- Shuts the hollow top of a tap's PP stem for good, so that wash water and residue stay out.
- Datum: the ledge in the stem's head. Above it is a round recess, 25.4 mm across and 1 mm deep; below it a bore of 20 mm, which narrows slightly and is open for more than 10 mm.
- The thumb and wet cloths pass over it; there is no other load.
- Steam at 121 °C for 20 minutes, ethanol, dilute bleach.
- One to each tap, 20,000 a year; the joint should take seconds and add no material.

An ultrasonic weld takes seconds and needs no glue, but both halves must be the same plastic, so the cover is PP like the stem.

The joint is a ring under the disc. For its first 1.2 mm it is 20.3 mm across, 0.15 mm a side larger than the bore, and this excess melts and shears into a tight seam as the cover is pressed home. Below that the ring drops to 19.8 mm and runs on to 3 mm depth, which centres the cover before the weld starts.

The disc is 25 mm across, 0.2 mm clear of the recess all round, and 1.5 mm thick, so it stands 0.5 mm proud with a rounded edge. Its top is flat for the welding horn. The ring is hollow, which avoids a thick plug that would sink. A plain two-plate mould makes it, gated at the rim.

The model, in OpenSCAD:

```openscad
// Stem cover. The disc that shuts the hollow stem.

$fn = 96;

WELD_BITE = 0.15;
COVER_D = 25;
COVER_T = 1.5;
STEM_BORE = 20;

r = COVER_D / 2;
pilot = STEM_BORE / 2 + WELD_BITE;
lead = STEM_BORE / 2 - 0.1;

function xy(point) = [point[0], point[1]];
function unit(v) = v / norm(v);

// The arc that rounds corner p, from the side of a to the side of b.
function arc(a, p, b, radius, steps = 16) =
    let (
        u = unit(a - p),
        v = unit(b - p),
        half = acos(u * v) / 2,
        centre = p + unit(u + v) * radius / sin(half),
        from = p + u * radius / tan(half) - centre,
        start = atan2(from[1], from[0]),
        sweep = sign(cross(p - a, b - p)) * (180 - 2 * half)
    )
    [for (i = [0 : steps])
        let (angle = start + sweep * i / steps)
        centre + radius * [cos(angle), sin(angle)]];

// A solid of revolution about Z through points (radius, height); a third number rounds that corner.
module turned(points) {
    n = len(points);
    rotate_extrude()
        polygon([for (i = [0 : n - 1])
            each len(points[i]) == 3
                ? arc(xy(points[(i + n - 1) % n]), xy(points[i]), xy(points[(i + 1) % n]), points[i][2])
                : [points[i]]]);
}

turned([
    [0, COVER_T],
    [r - 0.05, COVER_T, 0.5],
    [r, 0],
    [pilot, 0],
    [pilot - 0.02, -1.2],
    [lead, -1.5],
    [lead - 0.05, -3],
    [lead - 1, -3],
    [lead - 1.1, 0, 0.5],
    [0, 0]
]);
```
